A junction box hung on a machine tool, in oil mist, needs the body that forms its back, both sides and the side edges of its open front. With x from the middle, y back from the front plane and z up from the underside, it takes two welded end plates of 186.6 × 136.6 (y 1.7 to 138.3, outer faces at z = 0 and 450) whose front flanges are 157.8 wide, a welded front strip of the same width at z = 62 to 86, M4 inserts with 6 mm shanks for the lids at x = ±87, z = 10, 68, 80, 260 and 440, M3 duct screws in the back at x = ±76, z = 153 and 403, and the machine's M8 bolts in the right wall at y = 20 and 110, z = 105 and 432. A blow on the controls puts 75 N rearward on the lower right insert; 200 are needed a year.

The end plates fix the inside at 187 × 137, with a 0.2 mm weld gap all round. One 1.5 mm DC01 blank, laser-cut and bent four times at 1.5 mm inside radius, gives back, sides and front flanges with no seam of its own.

The flanges are 16 mm wide. They leave a 158 mm opening, which the end plates' flanges span at top and bottom.

The 75 N acts 6.5 mm from the side wall: 490 N·mm. Spread over 20 mm of flange that is 65 MPa, well under DC01's 140 MPa.

The 6 mm insert holes end 2 mm from the bend, where bending would pull them out of shape, so they are drilled after welding. The M3 holes are tapped at the same stage; three pitches in 1.5 mm are enough for a wiring duct. The bolt holes are 10 mm, so the M8 pattern has 2 mm of play.

CAD program (CadQuery, mm):

```python
"""Shell."""

import cadquery as cq

WIDTH, DEPTH, HEIGHT = 190, 140, 450
SHEET, BEND_R = 1.5, 1.5
CORNER = SHEET + BEND_R
FLANGE = 16
OPENING = WIDTH - 2 * FLANGE
BOLT_HOLE = 10  # in the right wall, for the machine's M8 bolts (ISO 273 coarse)
BOLTS = [(y, z) for y in (20, 110) for z in (105, 432)]
COVER_Z = 260
SCREW_X, COVER_PITCH = 87, 180
COVER_SCREWS = [(x, COVER_Z + row * COVER_PITCH) for x in (-SCREW_X, SCREW_X) for row in (-1, 0, 1)]
PANEL_SCREWS = [(x, z) for x in (-SCREW_X, SCREW_X) for z in (10, 68)]
M3 = 3
RIVET_HOLE = 6
DUCT_X, DUCT_Z, DUCT_SCREW_PITCH = 76, 278, 250
DUCT_SCREWS = [(x, DUCT_Z + end * DUCT_SCREW_PITCH / 2) for x in (-DUCT_X, DUCT_X) for end in (-1, 1)]

inside = (
    cq.Workplane("XY", origin=(0, DEPTH / 2, 0))
    .rect(WIDTH - 2 * SHEET, DEPTH - 2 * SHEET)
    .extrude(HEIGHT)
    .edges("|Z")
    .fillet(BEND_R)
)
opening = cq.Workplane("XY").rect(OPENING, 2 * CORNER).extrude(HEIGHT)
rivet_holes = (
    cq.Workplane("XZ")
    .pushPoints(COVER_SCREWS + PANEL_SCREWS)
    .circle(RIVET_HOLE / 2)
    .extrude(-SHEET)
)
duct_holes = (
    cq.Workplane("XZ", origin=(0, DEPTH, 0))
    .pushPoints(DUCT_SCREWS)
    .circle(M3 / 2)
    .extrude(SHEET)
)
bolt_holes = (
    cq.Workplane("YZ", origin=(WIDTH / 2, 0, 0))
    .pushPoints(BOLTS)
    .circle(BOLT_HOLE / 2)
    .extrude(-SHEET)
)

shell = (
    cq.Workplane("XY", origin=(0, DEPTH / 2, 0))
    .rect(WIDTH, DEPTH)
    .extrude(HEIGHT)
    .edges("|Z")
    .fillet(CORNER)
    .cut(inside)
    .cut(opening)
    .cut(rivet_holes)
    .cut(duct_holes)
    .cut(bolt_holes)
)

result = shell
```
